Background: a conveyor's chute has two side walls, and its front is closed by this part. In front of it the belt disappears under a fixed cover.

Requirements, with heights from the casing's underside and lengths from the discharge end:
- fits between the side walls, 439 mm apart, and joins them permanently;
- upper edge at 254, front face at 1,412 mm;
- the cover's edge is at 1,410 mm, its faces at heights 198 and 200. The chute lifts straight up for service, so the two can't be joined, yet falling chips must not lodge in the gap or on the edge;
- belt knuckles pass at height 102 toward the cover, carrying clumps up to 65 mm;
- wet, with sharp chips.

The gap to the cover has to stay open for the chute to lift out, so I shield it from above instead of sealing it. The plate drops straight from the rim for 48 mm, then a 22 mm lip leans 30° back toward the chute. The lip ends at about height 187, 11 mm below the cover's underside and some 14 mm behind its edge. Chips that run down the plate are thrown clear of the edge and land on the belt. As the lip leans away from the cover, nothing hooks when the chute is lifted.

Under the lip about 85 mm remain over the knuckles, enough for the 65 mm clumps.

It is a plain strip of 2 mm S235, 439 mm long, laser-cut and folded once. The fold stiffens the free lower edge, so 2 mm is enough. Both ends are square and butt against the side walls for welding.

The model, in OpenSCAD:

```openscad
// Chute cross plate. Origin: middle of its upper edge, on the face toward the head.

$fn = 96;

WALL = 3;
THIN = 2;
CHUTE_T = WALL;
CHUTE_X = 445 / 2;
CROSS_PLATE_H = 48;  // down to the fold; from there the lip passes down behind the cover's edge
LIP_L = 22;
LIP_LEAN = 30;

function polar(centre, radius, degrees) = centre + radius * [cos(degrees), sin(degrees)];

function arc(centre, radius, from, to) =
    let (steps = ceil($fn * abs(to - from) / 360))
    [for (i = [0:steps]) polar(centre, radius, from + (to - from) * i / steps)];

// Section of a sheet whose middle runs down to the knee and out along the lip,
// bent on an inside radius of one thickness.
module folded(t) {
    knee = [t / 2, -CROSS_PLATE_H];
    tip = polar(knee, LIP_L, LIP_LEAN - 90);
    setback = 1.5 * t * tan(LIP_LEAN / 2);
    bend = knee + [1.5 * t, setback];

    polygon(concat(
        [[0, 0]],
        arc(bend, 2 * t, 180, 180 + LIP_LEAN),
        [polar(tip, t / 2, 180 + LIP_LEAN), polar(tip, t / 2, LIP_LEAN)],
        arc(bend, t, 180 + LIP_LEAN, 180),
        [[t, 0]]
    ));
}

rotate([90, 0, 90])
    linear_extrude(height = 2 * (CHUTE_X - CHUTE_T), center = true)
        folded(THIN);
```
